Design the magnetic core of a four-pole alternator rotor, which turns at 1,500 rpm inside a stator bore of 320 mm. Radii are from the shaft's axis, offsets from each pole's centre plane.

- Active length 380 mm, air gap 2 mm, flux about 0.052 Wb a pole (estimate).
- Shaft seat 95.08; key 25 wide, its top at 52.5.
- One field coil round each pole: 8.5 kg, 111 wide inside with a 0.5 mm liner, section 26 x 39, from radius 88.5 to 127.5.
- Sixteen 9 mm damper bars at radius 150, 6 and 18 degrees either side of each pole's middle.
- Eight 14 mm bars that back the coils' ends: 137.5 out, offset 30 either side.
- Two braces a gap, each 50 long, push each pole tip outward with 2.7 kN apiece, 128 out, at offsets of 82 to 88.
- It runs in outdoor cooling air.
- Yearly need: 300 cores.

At 0.5 mm a sheet, 380 mm takes 760 laminations, or 228,000 a year. That pays for a press tool, so the core is stamped from M400-50A and interlocked.

Each lamination is the whole four-pole cross. Separate poles would need joints that hold at speed; the price is that the coils must be wound in place. The poles are 110 wide, which gives 0.052 / (0.110 x 0.380) = 1.24 T before leakage, short of saturation.

The shoes are 176 wide, so they cover the coils and leave a ledge for the braces. A coil pulls outward with 8.5 x 0.108 x 157² = 22.6 kN, half on each side. The sheets don't share load along the stack, so those over a brace bend most: at the shoe's 20 mm root, (11,300 x 13.5 / 380 + 2,700 x 30 / 50) / (20² / 6) = 30 MPa, far below the steel's yield.

The bars' holes are 0.2 mm larger than the bars, and 3.4 mm of steel closes the damper holes toward the gap. The bore is ground to 95 for a shrink fit, with a keyway 25.1 wide.

Stamping leaves the sheets' edges bare, and they would rust in the outdoor air. So the core, once wound, is dipped in insulating varnish and baked before it goes onto the shaft. The coat, about 0.1 mm, leaves 1.9 mm of the air gap clear. Bore and keyway are masked: the bore must grip the shaft, and the key has only 0.05 mm a side to spare.

CAD program (CadQuery, mm):

```python
"""Rotor core. Once wound, it is varnished all over but for its bore and keyway."""

import math
import cadquery as cq

SIDES = (-1, 1)


class Key:
    """A parallel key to DIN 6885 A, with the diameter of its seat."""

    def __init__(self, seat, w, h, depth):
        self.seat = seat
        self.w = w
        self.h = h
        self.depth = depth

    @property
    def floor(self):
        return self.seat / 2 - self.depth

    @property
    def roof(self):
        return self.floor + self.h + 0.4


CORE_L = 380
STATOR_BORE = 320
AIR_GAP = 2
POLE_W = 110
SHOE_W = 176
POLE_ROOT = 88
POLE_NECK = 128
POLE_LINER_T = 0.5
FORMER_WALL = 3
POLE_TURNS = (0, 90, 180, 270)
DAMPER_D = 9
DAMPER_R = 150
DAMPER_ANGLES = (-18, -6, 6, 18)
BAR_PLAY = 0.2
SUPPORT_D = 14
SUPPORT_Y = 30
CORE_SEAT_D = 95
CORE_KEY = Key(seat=CORE_SEAT_D, w=25, h=14, depth=9)


def polar(r, angle):
    """A point at an angle round the x axis, from +y toward +z."""
    return (r * math.cos(math.radians(angle)), r * math.sin(math.radians(angle)))


COIL_NECK = POLE_NECK - POLE_LINER_T
SUPPORT_R = COIL_NECK + FORMER_WALL + SUPPORT_D / 2
DAMPER_ATS = [polar(DAMPER_R, turn + a) for turn in POLE_TURNS for a in DAMPER_ANGLES]
SUPPORT_ATS = [
    at
    for s in SIDES
    for t in SIDES
    for at in ((s * SUPPORT_R, t * SUPPORT_Y), (t * SUPPORT_Y, s * SUPPORT_R))
]


def keyway(key, length, play=0):
    return cq.Workplane("XY").box(length, key.w + play, key.roof, centered=(False, True, False))


def pole_cross(bore, length, support_play=BAR_PLAY):
    """The four poles, with the holes for the damper bars and the coil supports."""
    r = STATOR_BORE / 2 - AIR_GAP
    root = cq.Workplane("YZ").rect(2 * POLE_ROOT, 2 * POLE_ROOT).extrude(length).edges("|X").fillet(20)
    shoes = (
        cq.Workplane("YZ")
        .polarArray((POLE_NECK + r + 1) / 2, 0, 360, len(POLE_TURNS))
        .rect(r + 1 - POLE_NECK, SHOE_W)
        .extrude(length)
    )
    holes = (
        cq.Workplane("YZ")
        .circle(bore / 2)
        .pushPoints(DAMPER_ATS)
        .circle((DAMPER_D + BAR_PLAY) / 2)
        .pushPoints(SUPPORT_ATS)
        .circle((SUPPORT_D + support_play) / 2)
        .extrude(length)
    )
    return (
        root
        .union(cq.Workplane("YZ").rect(2 * POLE_NECK, POLE_W).extrude(length))
        .union(cq.Workplane("YZ").rect(POLE_W, 2 * POLE_NECK).extrude(length))
        .union(shoes)
        .intersect(cq.Workplane("YZ").circle(r).extrude(length))
        .cut(holes)
    )


result = pole_cross(CORE_SEAT_D, CORE_L).cut(keyway(CORE_KEY, CORE_L, 0.1))
```
